- Job: closes a robot's skirt from below, holds the skirt's lower edge, and carries two floor sensors.
- Datum: x to the left, y to the back, z from the plate's underside.
- Skirt: 3 mm plastic. Its outer outline here is an oval 540 mm wide at y = 0, reaching y = −140 and +290. It is screwed at x = ±250 in front and ±235 behind, 17 mm up.
- Four posts below, at (±134, 80) and (±45, 238), for M5 screws.
- The cover below has an opening for service, which must stay clear: half outline (50, −16), (98, 32), (142, 150), (142, 222).
- Sensor brackets: two M3 screws each, 24 mm apart, about (±91, −29), turned outward by 18°. The beams cross the plate near (±116, −104), sloping 20° down.
- The underside is visible. Load: part of the covers' 80 N. 120 a year.

The loads are small but the plate is large, so I take 2 mm of 5052 aluminium. With about 0.12 m² of sheet left after the opening, it weighs 0.6 kg; steel would weigh 1.9 kg. The alloy also bends well.

The edge follows the skirt, 6 mm inside its outer face. Only a notch 20 mm wide interrupts it at each tab, 3 mm past the tab on either side. A plain straight cut there would be about 80 mm long in front and 150 mm behind, and would leave a gap of about 11 mm to the skirt. Four tabs, 14 mm wide, are bent up and leaned to lie against the skirt's inner face. Each has an M3 clinch nut, because nobody can hold a nut there once the skirt is on.

The large opening repeats that of the cover below. The post holes are 6.6 mm. Each sensor gets a 24 × 32 mm window, longer along the beam because the beam passes at a shallow angle, and two M3 clinch nuts.

Laser cutting makes the outline and openings without a tool. Both sides' edges are then broken, the nut holes drilled and the plate painted.

The part in build123d (millimetres):

```python
"""Hem plate. Closes the skirt from below, and holds its lower edge."""

import math
from bisect import bisect
from collections import namedtuple
from functools import cache
from itertools import accumulate
from build123d import *

SIDES = (1, -1)  # the robot's left (+x) and right
FRONT, BACK = -1, 1


def pairs(*points):
    return [(side * p[0], *p[1:]) for p in points for side in SIDES]


def grid(size, at=(0, 0)):
    return list(dict.fromkeys((at[0] + i * size[0] / 2, at[1] + j * size[1] / 2) for i in SIDES for j in SIDES))


def polar(r, *angles):
    return [(r * math.cos(math.radians(a)), r * math.sin(math.radians(a))) for a in angles]


FIGURE = (
    (215, 292, 150, 316, 2.5), (262, 270, 140, 290, 2.5), (307, 247, 130, 262, 2.45), (406, 190, 107, 195, 2.3),
    (502, 136, 87, 134, 2.15), (550, 117, 80, 112, 2.1), (598, 106, 77, 98, 2.1), (646, 103, 77, 92, 2.1),
    (695, 107, 79, 93, 2.1), (795, 128, 87, 105, 2.2), (890, 148, 93, 117, 2.35), (925, 152, 94, 118, 2.4),
    (960, 146, 92, 113, 2.4), (990, 134, 86, 103, 2.4), (1022, 123, 81, 93, 2.4), (1052, 125, 81, 92, 2.4),
    (1090, 131, 85, 95, 2.5), (1140, 145, 92, 100, 2.7), (1193, 163, 95, 100, 2.9), (1236, 171, 92, 100, 3),
    (1272, 172, 82, 88, 3), (1295, 160, 68, 72, 2.8), (1307, 120, 57, 59, 2.4), (1314, 72, 51, 52, 2.1),
    (1322, 51, 48, 48, 2), (1335, 47, 46, 46, 2), (1365, 42, 41, 41, 2))
CREASE_X = 125  # half width of a hollow in the front, which this skirt doesn't have
WALL, DRAFT = 3, 3  # formed ABS shells
HEM_Z = 262
WELL, WELL_RADII = ((50, -16), (98, 32), (142, 150), (142, 222)), (10, 20, 20, 30)  # the service opening, as in the cover below
PITCH = {2.5: 0.45, 3: 0.5, 4: 0.7, 5: 0.8, 6: 1, 8: 1.25}
CLEAR = {2.5: 2.9, 3: 3.4, 4: 4.5, 5: 5.5, 6: 6.6, 8: 9}
SUNK_D = {CLEAR[3]: 6.8, CLEAR[4]: 9}
SHEET = 2
CLINCH = {3: (4.2, 6.3, 1.5), 4: (5.4, 7.9, 2), 5: (6.4, 8.7, 2), 6: (8.7, 11, 4)}  # self-clinching nuts: hole, body, height
Drilled = namedtuple("Drilled", "at way d depth kind", defaults=["plain"])  # kind: plain, sunk, tap, blind tap, ream, blind ream
PZ = (0, 0, 1)
NZ = (0, 0, -1)
COVER_POSTS = pairs((134, 80), (45, 238))
RANGER_AT = (96, -43)
RANGER_TOE = 18
RANGER_BOLTS = (24, 0)
RANGER_FOOT = 15
RANGER_WINDOW = ((24, 32), 4, (0, -64))
Ring = namedtuple("Ring", "z front back")  # underside; where its tabs meet the front and the back shell (x, z)
RINGS = {"hem": Ring(HEM_Z, (250, 279), (235, 279)), "knee": Ring(626, (84, 653), (70, 644)),
         "hip": Ring(898, (70, 916), (80, 916)), "waist": Ring(1019, (92, 1003), (82, 1037))}
TAB_W, TAB_ROOT, TAB_NOTCH = 14, 10, 20  # each tab stands in a notch; beside it the edge follows the skirt


@cache
def eased(rows):
    """The rows as a function of 0 to 1, on curves that pass through them and never overshoot."""
    rows = [(*r, 0, 0, 0)[:8] for r in rows]
    steps = [math.hypot(b[0] - a[0], max(abs(v - u) for u, v in zip(a[1:4], b[1:4]))) for a, b in zip(rows, rows[1:])]
    rates = [[(v - u) / h for u, v in zip(a, b)] for a, b, h in zip(rows, rows[1:], steps)]
    slopes = [rates[0], *([2 * p * q / (p + q) if p * q > 0 else 0 for p, q in zip(a, b)] for a, b in zip(rates, rates[1:])), rates[-1]]
    run = [0, *accumulate(steps)]

    def row(u):
        k = min(max(bisect(run, u * run[-1]) - 1, 0), len(steps) - 1)
        h = steps[k]
        t = (u * run[-1] - run[k]) / h
        return [(1 + 2 * t) * (1 - t) ** 2 * a + t * (1 - t) ** 2 * h * p + t * t * (3 - 2 * t) * b + t * t * (t - 1) * h * q
                for a, b, p, q in zip(rows[k], rows[k + 1], slopes[k], slopes[k + 1])]
    return row


def level(rows, z):
    """Where between 0 and 1 the rows reach the height z."""
    low, high = 0, 1
    for _ in range(40):
        mid = (low + high) / 2
        low, high = (mid, high) if eased(rows)(mid)[0] < z else (low, mid)
    return low


def half_section(row, side, draft):
    """Close points from +x to -x round the front (side -1) or the back (1) of a row."""
    z, half, front, back, full, x0, y0, dent = row
    deep, power = (front, 2 / full) if side < 0 else (back, 2 / (2 + (full - 2) * min(front / back, 1) ** 3))
    lean, points = min(deep * math.tan(math.radians(draft)), half / 2), []
    for k in range(361):
        across, rise = math.cos(k * math.pi / 360), math.sin(k * math.pi / 360) ** power if 0 < k < 360 else 0
        x = (half - lean * rise) * math.copysign(abs(across) ** power, across)
        hollow = dent * math.cos(x / CREASE_X * math.pi / 2) ** 2 if side < 0 and abs(x) < CREASE_X else 0
        points.append((x0 + x, y0 + side * deep * rise + hollow, z))
    return points


def spaced(points, count):
    run = [0, *accumulate(math.dist(a, b) for a, b in zip(points, points[1:]))]
    spots = [(min(bisect(run, s := run[-1] * k / count), len(run) - 1) - 1, s) for k in range(count + 1)]
    return [Vector(*(a + (b - a) * (s - run[i]) / (run[i + 1] - run[i]) for a, b in zip(points[i], points[i + 1]))) for i, s in spots]


def skin_y(rows, x, z, side=-1, draft=0.0):
    points = half_section(eased(rows)(level(rows, z)), side, draft)
    a, b = next((a, b) for a, b in zip(points, points[1:]) if a[0] >= x >= b[0])
    return a[1] + (b[1] - a[1]) * (x - a[0]) / (b[0] - a[0])


@cache
def on_skin(rows, x, z, side=-1, draft=0.0):
    """The plane that touches the front or back of a body at x and z; its z points outward and its x is level."""
    def y(dx, dz):
        return skin_y(rows, x + dx, z + dz, side, draft)
    out = Vector((y(-2, 0) - y(2, 0)) / 4, 1, (y(0, -2) - y(0, 2)) / 4).normalized() * side
    return Plane((x, y(0, 0), z), Vector(0, 0, 1).cross(out), out)


def figure_at(x, z, side):
    return on_skin(FIGURE, x, z, side, DRAFT)


def plan(rows, z, inset, draft=0.0):
    """The outline of a body at the height z, drawn in by inset, as a sketch on the floor."""
    row = eased(rows)(level(rows, z))
    row = [0, *(v - inset for v in row[1:4]), *row[4:]]
    points = spaced(half_section(row, FRONT, draft), 24) + spaced(half_section(row, BACK, draft), 24)[-2::-1]
    with BuildSketch() as outline:
        with BuildLine():
            for k in range(0, len(points) - 1, 2):
                ThreePointArc(*points[k:k + 3])
        make_face()
    return outline.sketch


def drawn(points, plane=Plane.XY, radius=0):
    """A closed outline on a plane; radius rounds its corners, all alike or one by one."""
    radii = radius if isinstance(radius, tuple) else (radius,) * len(points)
    turn = sum(a[0] * b[1] - a[1] * b[0] for a, b in zip(points, (*points[1:], points[0])))
    with BuildSketch(plane) as outline:
        Polygon(*(points if turn > 0 else points[::-1]), align=None)
        for point, r in zip(points, radii):
            if r:
                fillet(outline.vertices().sort_by_distance((*point, 0))[0], r)
    return outline.sketch


def symmetric(half):
    return (*half, *((-x, y) for x, y in reversed(half) if x))


def rounded(size, radius, at=(0, 0)):
    with BuildSketch() as outline:
        with Locations(at):
            RectangleRounded(*size, radius)
    return outline.sketch


def drill(holes):
    """Cuts a table of holes. Threads stand at their major diameter; blind holes end in the drill's point."""
    cutters = []
    for hole in holes:
        r, deep = hole.d / 2, hole.depth
        if hole.kind == "blind tap":
            core, floor = r - PITCH[hole.d] / 2, deep + 3 * PITCH[hole.d]
            side = [(r, -1), (r, deep), (core, deep), (core, floor), (0, floor + 0.6 * core)]
        elif hole.kind == "sunk":
            side = [(SUNK_D[hole.d] / 2 + 1, -1), (r, SUNK_D[hole.d] / 2 - r), (r, deep), (0, deep)]
        else:
            side = [(r, -1), (r, deep), (0, deep + 0.6 * r)]
        section = Face(Wire.make_polygon([(x, 0, z) for x, z in [(0, side[0][1]), *side]]))
        cutters.append(Solid.revolve(section, 360, Axis.Z).moved(Plane(hole.at, z_dir=hole.way).location * Rot(Z=45)))
    add(cutters, mode=Mode.SUBTRACT)


def bent(path, t, plane):
    """The section of a bent sheet along its middle line; the inner radius is one thickness."""
    points = [Vector(p) for p in path]
    ways = [(b - a).normalized() for a, b in zip(points, points[1:])]
    corners, radii = [], []
    for hand in SIDES:
        for k in range(len(points))[::hand]:
            a, b = ways[max(k - 1, 0)], ways[min(k, len(ways) - 1)]
            corner = points[k] + Vector(-a.Y - b.Y, a.X + b.X) * (hand * t / 2 / (1 + a.dot(b)))
            corners.append((corner.X, corner.Y))
            radii.append(0 if k in (0, len(ways)) else t if a.cross(b).Z * hand > 0 else 2 * t)
    return drawn(corners, plane, tuple(radii))


def well_outline():
    return drawn(symmetric(WELL), radius=WELL_RADII + WELL_RADII[::-1])


def tab_places(ring, side):
    return [figure_at(x, z, side) for x, z in pairs(RINGS[ring].front if side == FRONT else RINGS[ring].back)]


def clinch_holes(points, z, d):
    return [Drilled((*p, z), NZ, CLINCH[d][0], z) for p in points]


RANGER_FEET = [Plane((side * RANGER_AT[0], RANGER_AT[1], 0), polar(1, side * RANGER_TOE)[0], PZ) for side in SIDES]
RANGER_SCREWS = [tuple(foot.from_local_coords(p))[:2] for foot in RANGER_FEET for p in grid(RANGER_BOLTS, (0, RANGER_FOOT))]


def tab_faces(name):
    """The outer face of each of a ring's tabs: as far out as the curve of the shell lets its corners come."""
    faces = []
    for side in (FRONT, BACK):
        for p in tab_places(name, side):
            rise = p.origin.Z - RINGS[name].z - SHEET / 2
            corners = [p.from_local_coords((x, y * math.copysign(1, rise), 0)) for x in (-TAB_W / 2, TAB_W / 2) for y in (TAB_W / 2, 0, 1.5 * SHEET - abs(rise))]
            sag = max((c.Y - skin_y(FIGURE, c.X, c.Z, side, DRAFT)) * p.z_dir.Y for c in corners)
            faces.append(p.offset(-WALL - sag - 0.08))
    return faces


def screwed_tabs(name):
    """The tabs that take a screw: all four of the hem's."""
    return [face for face in tab_faces(name) if name != "knee" or face.z_dir.Y > 0]


def tab_holes(name):
    return [Drilled(face.origin - Vector(0, 0, RINGS[name].z), -face.z_dir, CLINCH[3][0], SHEET) for face in screwed_tabs(name)]


def ring_bracket(name, inset, openings):
    z = RINGS[name].z
    with BuildPart() as ring:
        with BuildSketch():
            add(plan(FIGURE, z, inset, DRAFT))
            add(openings, mode=Mode.SUBTRACT)
        extrude(amount=SHEET, dir=PZ)
        for face in tab_faces(name):
            hole = face.offset(-SHEET / 2).origin - Vector(0, 0, z)
            out, lean = Vector(face.z_dir.X, face.z_dir.Y).normalized(), math.asin(face.z_dir.Z)
            radial = Plane((hole.X, hole.Y, 0), out, out.cross(Vector(PZ)))
            corner = (hole.Z - SHEET / 2) * math.tan(lean)
            extrude(drawn([(corner - TAB_ROOT, -1), (corner + 50, -1), (corner + 50, SHEET), (corner - TAB_ROOT, SHEET)], radial), TAB_NOTCH / 2, both=True, mode=Mode.SUBTRACT)
            past = math.copysign(TAB_W / 2, hole.Z)
            tip = (-past * math.sin(lean), hole.Z + past * math.cos(lean))
            extrude(bent([(corner - TAB_ROOT - 6, SHEET / 2), (corner, SHEET / 2), tip], SHEET, radial), TAB_W / 2, both=True)
        drill(tab_holes(name))
    return ring.part


HEM_HOLES = clinch_holes(RANGER_SCREWS, SHEET, 3)

with BuildSketch() as openings:
    add(well_outline())
    with Locations(*COVER_POSTS):
        Circle(CLEAR[6] / 2)
    add([foot * rounded(*RANGER_WINDOW) for foot in RANGER_FEET])
with BuildPart() as plate:
    add(ring_bracket("hem", 6, openings.sketch))
    drill(HEM_HOLES)

result = plate.part
```
